This panel closes the left end of a band saw's stand, whose front lower part is the coolant tank. Take y from the front face and z from the shop floor.

The neighbours are 2.5 mm steel sheet and must meet it tightly: front and back panels (outer faces at y = 0 and 545), the tank's floor (z = 32 to 34.5), the tank's rear wall (y = 185.75 to 188.25, from the floor up to z = 254.5), and a deck with its top at z = 338, which turns up at y = 187. A chip tray lies over the rear part, its underside at z = 444.5. A loose trough rests on the deck and sticks out 37 mm past this end.

Coolant stands up to z = 160. A drain boss, 26 mm outside with an M16 bore, sits on the outer face at y = 142, z = 168. Two floor anchors pull at z = 45 with up to 0.4 kN each. Tray and bed press down with about 2.2 kN. We build 400 a year.

The steel sheets that meet this panel have to be tight against coolant, so I make it from 2.5 mm S235, laser-cut and welded in. It stays flat: the neighbours welded along its edges stiffen it, and no bend is needed.

The outline is the stand's own section. It is 545 mm wide and 444.5 mm high, with the front corner cut down to z = 338 as far back as y = 187. The deck's top and its upturned part end flush with this step, and the trough can pass out over it. The tray rests on the upper edge.

The lower edge goes right down to the floor, so the load runs straight through the sheet. In the upper part, 358 mm wide, 2.2 kN gives 2200 / (358 x 2.5) = 2.5 N/mm².

The drain hole is 18 mm. It stays clear of the M16 thread and leaves the boss a ring 4 mm wide to sit on.

The model, in build123d:

```python
"""Left end panel."""

from build123d import *

X = Vector(1, 0, 0)
Z = Vector(0, 0, 1)
ADD = Mode.ADD
CUT = Mode.SUBTRACT
LOW = (Align.CENTER, Align.CENTER, Align.MIN)
STAND_W = 545
STAND_H = 447
SHEET = 2.5
STEP_Y, STEP_Z = 187, 338  # the step that takes the trough
PLUG_AT = (0, 142, 168)


def at(point, way=Z, x_dir=None):
    """A place whose z axis points along way."""
    return Plane(origin=point, z_dir=way, x_dir=x_dir).location


def point(frame, x=0, y=0, z=0):
    return (frame * Pos(x, y, z)).position


def way(frame, direction=Z):
    return point(frame, *direction) - frame.position


def rod(d, span, place=Location(), mode=ADD):
    """A cylinder between two heights on the z axis of place."""
    with Locations(place * Pos(0, 0, min(span))):
        Cylinder(d / 2, abs(span[1] - span[0]), align=LOW, mode=mode)


def outline(corners):
    """A sketch through corners (u, v) or (u, v, radius)."""
    area = sum(a[0] * b[1] - a[1] * b[0] for a, b in zip(corners, [*corners[1:], corners[0]]))
    with BuildSketch() as sketch:
        Polygon(*[c[:2] for c in corners[::1 if area > 0 else -1]], align=None)
        for c in corners:
            if len(c) > 2:
                fillet(sketch.vertices().sort_by_distance((*c[:2], 0))[0], c[2])
    return sketch.sketch


def prism(axis, span, shape, mode=ADD, place=Location()):
    """Corners or a sketch extruded along "x" (drawn in y, z), "y" (in x, z) or "z" (in x, y)."""
    plane = {"x": Plane.YZ.offset(min(span)), "y": Plane.XZ.offset(-max(span)), "z": Plane.XY.offset(min(span))}[axis]
    sketch = outline(shape) if isinstance(shape, list) else shape
    extrude(place * plane.location * sketch, abs(span[1] - span[0]), dir=way(place, plane.z_dir), mode=mode)


plug_hole = True

top = STAND_H - SHEET
with BuildPart() as panel:
    prism("x", (0, SHEET), [(0, 0), (STAND_W, 0), (STAND_W, top), (STEP_Y, top), (STEP_Y, STEP_Z), (0, STEP_Z)])
    if plug_hole:
        rod(18, (0, SHEET), at(PLUG_AT, X), CUT)

result = panel.part
```
